Five times a year, a glove's winch motor must be seated on a wrist. Datum: the middle of the rear face of the motor's ears, x back along its shaft, y up, z sideways away from the hand. The body reaches from x = -9.5 to 27, and is 40.5 mm high and 20 mm wide; its housing has M3 threads at (34, ±17) on z = -10, and a tray has one at (67, -15, -4.6), behind a 1.6 mm board. The 21 mm drum is centred at y = 10.25, x -11 to -17, and winds 0.6 mm lines. They come through a ceramic eyelet with a 7 mm shank at (-12, -4, -28). The wrist is a 60 × 42 mm oval centred at (59, -16, -54), its axis along (0.88, 0.43, -0.19), held by a 40 mm strap; the heel of the palm lies near (16, -21, -46). The lines pull the unit toward the fingers with 19 N, briefly 34 N, and tip it with 0.8 N m, briefly 1.4 N m. Friction in the eyelet raises their pull to 30 N at the drum, briefly 55 N; they turn there by up to about 90°, so the eyelet itself takes up to 35 N, briefly 65 N. The motor warms while holding, and must not shift against the drum's surroundings. A 15 × 5.4 mm thermostat is glued to its side toward the hand at (12.5, 4), and its two leads run back to the board. On the board's side toward the hand, parts up to 13.5 mm high stand between x = 41 and 75 above y = 1, with a relay at (62, -4.5) and a row of plug headers, 6 mm high, from x = 82 back; a driver must reach the board's other screw at (46, -15).

Motor, eyelet, wrist and palm lie at skewed angles, and the lines load all of them. One PA12 piece keeps them in line, and powder printing needs no support under the overhangs.

A 3 mm plate closes the motor's side, with screw holes for the three threads. Ledges hold the body above and below. An M3 set screw in the upper ledge clamps it down on the lower one, so it has no play. An 18 × 16 mm window lets heat out and leaves room for the thermostat.

A 4 mm thick arm carries the eyelet in an 11.5 mm boss. Over the drum's side nearest the eyelet runs a keeper 0.4 mm off its rims, less than a line's thickness, with a 6 mm mouth where the lines enter.

The cradle is 4 mm thick at its middle and leaves 3 mm for a foam liner. Two 3 mm ribs, 41 mm apart, locate the strap. A strap alone would let the unit tip, so a 3 mm foot reaches forward to the heel of the palm, about 40 mm ahead of the strap's middle. There 0.8 N m becomes 20 N, briefly 35 N, with 5 mm left for padding.

CAD program (CadQuery, mm):

```python
"""Saddle. The lines draw the servo into the corner of its plate and lower ledge, where the clamp screw holds it without play. It carries the line guide and the keeper, and seats the unit on the wrist and the palm."""

import math
import cadquery as cq

HAND = cq.Location((0, 23, 0), (0, 0, 1), 11)  # the hand's middle line, from the middle finger to the centre of the wrist
WRIST_Z, WRIST_A, WRIST_B = 24, 30, 21  # height and half axes of a size 8 wrist, 161 round
TILT = 26
UNIT = cq.Plane((17, -19, 64), (math.cos(math.radians(TILT)), 0, -math.sin(math.radians(TILT))), (0, -1, 0))
HAND_IN_UNIT = cq.Location(UNIT).inverse * HAND
SERVO_L = 40.5
SERVO_W = 20
SERVO_BELOW = 27
SERVO_ABOVE = 9.5
SHAFT_AT = 10.25
SPOOL_AT = 11
SPOOL_D = 21
HORN_T = 1.6
HORN_HUB_H = 4.4
FLANGE_T = 0.8
KEEPER_GAP, KEEPER_T, KEEPER_FROM, KEEPER_MOUTH, KEEPER_MOUTH_W = 0.4, 2.5, 5, 88, 6  # the gap is less than a line; the lines come in at the mouth
M3_CLEAR = 3.4
INSERT_D = 4
BOSS_D = 8
PLATE_Z = SERVO_W / 2
POCKET_PLAY, POCKET_WALL, LEDGE_H = 0.3, 2.8, 5
POCKET_Y = SERVO_L / 2 + POCKET_PLAY
CLAMP_AT = (14, -7)
CLAMP_BOSS_H = 5
VENT_AT, VENT_L, VENT_W = (13, 8.5), 18, 16  # the servo's side toward the hand lies open to the air
SADDLE_SCREWS = [(34, -17), (34, 17)]
MOUNT_SCREWS, TRAY_SCREWS = [(46, -15), (46, 27)], [(67, -15)]  # they also hold the board
DRIVER_D, POST_D, HEAD_SUNK = 6.4, 9, 2.4  # ways to the board's screws, and the saddle's post under the rear one
PAD_T = 8
BINDING_T = 1.6
PAD_Z = PLATE_Z - PAD_T
TRAY_Z, TRAY_T, TRAY_POST = PAD_Z - BINDING_T, 2, 3
BOARD_Z, BOARD_T = TRAY_Z - TRAY_T - TRAY_POST, 1.6
SADDLE_Z, SADDLE_T = -SERVO_W / 2, 3
EYE_AT = (-12, -4, -28)
EYE_D = 7
EYE_L = 5
EYE_FLANGE = 9
EYE_BOSS_D = 11.5
EYE_GLUE, SPINE_END, GUSSET_TOP = 0.3, 34, 70
STRAP_X = 64
STRAP_W = 40
CRADLE_T, RIB_T, LINER_T, LINER_W = 4, 3, 3, 50  # the cradle is thickest in its middle, and its wings give to a larger wrist
CRADLE_LOW = WRIST_Z - 9
CRADLE_FAR = 12
STRAP_GROW = (LINER_T + CRADLE_T) / 2
STRAP_SHIFT = STRAP_GROW * math.sqrt(0.5)
PLATE_SOLE = (45, 83)
REAR_TIE = [(81, 12), (76, 12), (76, -1), (69, -1), (69, -9), (54, -9), (54, -1), (39, -1)]
LEAD_WAY, LEAD_WAY_D = (31, 6, -22), 4  # through the front rib, for the thermostat's leads
FOOT = HAND_IN_UNIT * cq.Location((16, 0, 37.5), (0, 1, 0), -12)
FOOT_T, HEEL_T = 3, 5
HEEL_EDGE = [(-10, -21), (23, -17), (23, 22), (10, 25), (-10, -5)]
FOOT_EDGE = [(-10, -33), (27, -33), (27, 21), *HEEL_EDGE[-2:]]
SPOOL = cq.Plane((-SPOOL_AT, SHAFT_AT, 0), (0, 1, 0), (-1, 0, 0))


def across(x):
    """The plane across the hand at x."""
    return cq.Plane(HAND_IN_UNIT * cq.Location(cq.Plane.named("YZ", (x, 0, 0))))


def wrist_section(x, grow=0, shift=0):
    """The wrist's ellipse at x along the hand, grown, and shifted toward the saddle."""
    return cq.Workplane(across(x)).moveTo(-shift, WRIST_Z + shift).ellipse(WRIST_A + grow, WRIST_B + grow)


def cradle():
    """The saddle's seat on the wrist, its foot, and the two ribs between which the strap runs; the front one rises as a gusset. Ribs and foot end in the saddle's plate."""
    x0, width, crown = STRAP_X - STRAP_W / 2 - 0.5 - RIB_T, STRAP_W + 1 + 2 * RIB_T, WRIST_Z + WRIST_B + LINER_T + CRADLE_T
    near = -2 * WRIST_A
    gusset = [(-WRIST_A - LINER_T, GUSSET_TOP), (near, GUSSET_TOP)]
    low = [(-WRIST_A / 2, crown), (near, WRIST_Z + WRIST_B - 7)]
    quarter = cq.Plane(HAND_IN_UNIT * cq.Location((x0, CRADLE_FAR - 60, CRADLE_LOW)))
    body = wrist_section(x0, STRAP_GROW, STRAP_SHIFT).extrude(width)
    body = body.intersect(cq.Workplane(quarter).box(width, 60, 60, centered=False))
    for x, top in ((x0, gusset), (x0 + width - RIB_T, low)):
        rib = [(near, CRADLE_LOW), (0, CRADLE_LOW), (0, crown), *top]
        body = body.union(cq.Workplane(across(x)).polyline(rib).close().extrude(RIB_T))
    foot = cq.Sketch().polygon([*FOOT_EDGE, FOOT_EDGE[0]]).vertices("not <Y").fillet(4)
    body = body.union(cq.Workplane(cq.Plane(FOOT)).workplane(offset=HEEL_T).placeSketch(foot).extrude(FOOT_T))
    below = cq.Workplane(origin=(0, 0, SADDLE_Z - SADDLE_T + 0.2)).rect(400, 400).extrude(-200)
    return body.intersect(below)


def keeper():
    """Shroud over the drum's groove on the side toward the hand and the eyelet, which keeps slack lines on the drum."""
    inner, nose = SPOOL_D / 2 + KEEPER_GAP, SERVO_ABOVE + POCKET_PLAY - SPOOL_AT
    height = HORN_HUB_H + HORN_T - nose
    base = cq.Workplane(SPOOL).workplane(offset=nose)
    side = base.center(0, KEEPER_FROM + SPOOL_D / 2).rect(2 * SPOOL_D, SPOOL_D).extrude(height)
    mouth = (
        cq.Workplane(SPOOL)
        .transformed(rotate=(0, 0, KEEPER_MOUTH), offset=(0, 0, FLANGE_T))
        .box(SPOOL_D, KEEPER_MOUTH_W, HORN_HUB_H - FLANGE_T, centered=(False, True, False))
    )
    shroud = cq.Workplane(SPOOL).workplane(offset=nose).circle(inner + KEEPER_T).circle(inner).extrude(height)
    return shroud.intersect(side).cut(mouth)


def corner(along, up):
    return UNIT.toLocalCoords(cq.Vector(along, 0, up)).toTuple()[:2]


x, y, z = EYE_AT
wall_y, back, nose, boss = POCKET_Y + POCKET_WALL, SADDLE_Z - SADDLE_T, -SERVO_ABOVE - POCKET_PLAY, EYE_BOSS_D / 2
outline = [
    (0, -wall_y), (SADDLE_SCREWS[0][0], -wall_y), *[corner(along, CRADLE_LOW) for along in PLATE_SOLE], *REAR_TIE, (REAR_TIE[-1][0], wall_y), (0, wall_y),
    (nose, SHAFT_AT + 8), (nose, y + 1), (x + EYE_FLANGE / 2 + 1, y + 1), (x + EYE_FLANGE / 2 + 1, y - 1),
]
part = (
    cq.Workplane(origin=(0, 0, SADDLE_Z))
    .polyline(outline).close()
    .extrude(-SADDLE_T)
    .edges("|Z").filter(lambda e: e.Center().x > 1)
    .fillet(2)
)
vent = cq.Workplane(origin=(*VENT_AT, SADDLE_Z)).rect(VENT_L, VENT_W).extrude(-SADDLE_T).edges("|Z").fillet(1.5)
part = part.cut(vent)

for side, face in ((1, POCKET_Y), (-1, SERVO_L / 2)):  # ledges, with a lead-in for the servo
    top = SADDLE_Z + LEDGE_H
    ledge = [(side * face, SADDLE_Z), (side * wall_y, SADDLE_Z), (side * wall_y, top), (side * (face + 1), top), (side * face, top - 1)]
    part = part.union(cq.Workplane("YZ").polyline(ledge).close().extrude(SERVO_BELOW))

clamp_at = (CLAMP_AT[0], POCKET_Y, CLAMP_AT[1])
part = part.union(cq.Workplane("XZ", origin=clamp_at).circle(BOSS_D / 2).extrude(-CLAMP_BOSS_H))
part = part.cut(cq.Workplane("XZ", origin=clamp_at).circle(INSERT_D / 2).extrude(-CLAMP_BOSS_H))

# spine and boss of the line guide, with a lip that keeps the servo in
spine = [(SPINE_END, SADDLE_Z), (nose, SADDLE_Z), (nose, SADDLE_Z + 2), (x - 2, SADDLE_Z + 2), (x - 2, z - boss + 1), (x + 2, z - boss + 0.5), (SPINE_END, back - 2 * SADDLE_T)]
part = part.union(cq.Workplane("XZ", origin=(0, y, 0)).polyline(spine).close().extrude(1 - EYE_L))
part = part.union(cq.Workplane("XZ", origin=EYE_AT).circle(boss).extrude(1 - EYE_L))
part = part.cut(cq.Workplane("XZ", origin=EYE_AT).circle((EYE_D + EYE_GLUE) / 2).extrude(EYE_L, both=True))

part = part.union(keeper()).union(cradle())
part = part.cut(wrist_section(STRAP_X - LINER_W / 2, LINER_T).extrude(LINER_W))
part = part.cut(cq.Workplane("YZ", origin=LEAD_WAY).circle(LEAD_WAY_D / 2).extrude(2 * RIB_T, both=True))

part = part.union(
    cq.Workplane(origin=(0, 0, SADDLE_Z)).pushPoints(TRAY_SCREWS).circle(POST_D / 2).extrude(BOARD_Z - BOARD_T - SADDLE_Z)
)
part = part.cut(
    cq.Workplane(origin=(0, 0, back)).pushPoints([*SADDLE_SCREWS, *TRAY_SCREWS]).circle(M3_CLEAR / 2).extrude(-2 * back)
)
for at in [*[(*at, back + HEAD_SUNK) for at in TRAY_SCREWS], (*MOUNT_SCREWS[0], SADDLE_Z), (*SADDLE_SCREWS[0], back)]:
    part = part.cut(cq.Workplane(origin=at).circle(DRIVER_D / 2).extrude(-WRIST_A))

result = part
```
